Every tool on a small six-axis robot is screwed to this flange, which sits on the output of the last reducer. Heights count from the end of the output's spigot.

- Output: spigot 30 mm across, over a shoulder at -3.5. Six M3 threads on a 17 mm circle, the first at 0°. Two 3 mm pins on a 19 mm circle, a round one at 90° and a diamond one at 210°, stand out 2.8 mm. A plug in the middle is 9.5 mm across and 2.5 mm high.
- Tool face at 12, to ISO 9409-1-40-4-M6: 50 mm across, four M6 on a 40 mm circle, the first at 45°, a 6 mm H7 pin hole on the same circle at 90°, and a 25 mm H7 recess that must stay clear for 6 mm.
- A gauge blade lies along the side at 180°, to find zero.
- Load: 5 kg, 100 mm ahead and 100 mm aside; 23 N m peak about the axis.
- 200 a year.

The difficulty is depth. Twelve millimetres must hold the 6 mm recess, the screw heads and a web to clamp. I make the web 2.8 mm thick. The M3 heads then end at 5.8 mm, just under the recess's floor at 6 mm, in a room of 23.5 mm diameter.

So thin a web, and M6 threads that see many tool changes, call for steel: C45, turned, drilled, reamed and zinc-plated. The load tips the joint with 49 N × 0.15 m, about 7.4 N m, or roughly 300 N in the worst M3 screw.

The back is recessed 3 mm over the spigot, which centres the flange. It seats on the spigot's end and clears the shoulder by 0.5 mm. Two reamed holes take the pins that set its angle, and a 10 mm hole clears the plug. The M6 threads run right through. A V notch, 1.5 mm deep, takes the blade.

The model, in CadQuery:

```python
"""Tool flange. z runs toward the tool; the end of the output's spigot, from which the brief counts, is at z = 103, and the tool face at z = 115."""

import cadquery as cq

FLANGE_DISTANCE = 115
LEAD_IN = 0.5
SLIP = 0.01
CLEAR = {3: 3.4}
NOTCH_DEPTH = 1.5

A6_OUTPUT_FACE = 100
A6_SPIGOT = 30
A6_PIN, FLANGE_WEB = (3, 8), A6_OUTPUT_FACE + 5.8
FLANGE_D, FLANGE_RECESS, FLANGE_PIN = 50, (25, 6), [(0, 20)]  # ISO 9409-1-40-4-M6

# The closed half section (radius, z), with a lead-in on each outside corner.
outer, spigot, bore, recess = FLANGE_D / 2, A6_SPIGOT / 2, 10 / 2, FLANGE_RECESS[0] / 2
spigot_end = A6_OUTPUT_FACE + 3
recess_floor = FLANGE_DISTANCE - FLANGE_RECESS[1]
profile = [
    (outer - LEAD_IN, A6_OUTPUT_FACE),
    (outer, A6_OUTPUT_FACE + LEAD_IN),
    (outer, FLANGE_DISTANCE - LEAD_IN),
    (outer - LEAD_IN, FLANGE_DISTANCE),
    (recess + LEAD_IN, FLANGE_DISTANCE),
    (recess, FLANGE_DISTANCE - LEAD_IN),
    (recess, recess_floor),
    (23.5 / 2, recess_floor),
    (23.5 / 2, FLANGE_WEB),
    (bore + LEAD_IN, FLANGE_WEB),
    (bore, FLANGE_WEB - LEAD_IN),
    (bore, spigot_end + LEAD_IN),
    (bore + LEAD_IN, spigot_end),
    (spigot, spigot_end),
    (spigot, A6_OUTPUT_FACE + LEAD_IN),
    (spigot + LEAD_IN, A6_OUTPUT_FACE),
]

tool_face = cq.Workplane("XY", origin=(0, 0, FLANGE_DISTANCE))
web_face = cq.Workplane("XY", origin=(0, 0, FLANGE_WEB))

part = cq.Workplane("XZ").polyline(profile).close().revolve(360, (0, 0, 0), (0, 1, 0))

# Threads are drawn at their major diameter.
part = part.copyWorkplane(tool_face).polarArray(40 / 2, 45, 360, 4).hole(6)
part = part.copyWorkplane(tool_face).pushPoints(FLANGE_PIN).hole(6, 7)

# Screws and pins of the output, through the web.
part = part.copyWorkplane(web_face).polarArray(17 / 2, 0, 360, 6).hole(CLEAR[3], 3)
part = part.copyWorkplane(web_face).polarArray(19 / 2, 90, 120, 2).hole(A6_PIN[0] + 2 * SLIP, 3)

# A V groove along the side that looks to -x.
notch = (
    cq.Workplane("XY", origin=(-outer, 0, (A6_OUTPUT_FACE + FLANGE_DISTANCE) / 2))
    .polyline([(-NOTCH_DEPTH, -2 * NOTCH_DEPTH), (NOTCH_DEPTH, 0), (-NOTCH_DEPTH, 2 * NOTCH_DEPTH)])
    .close()
    .extrude(22 / 2, both=True)
)

result = part.cut(notch)
```
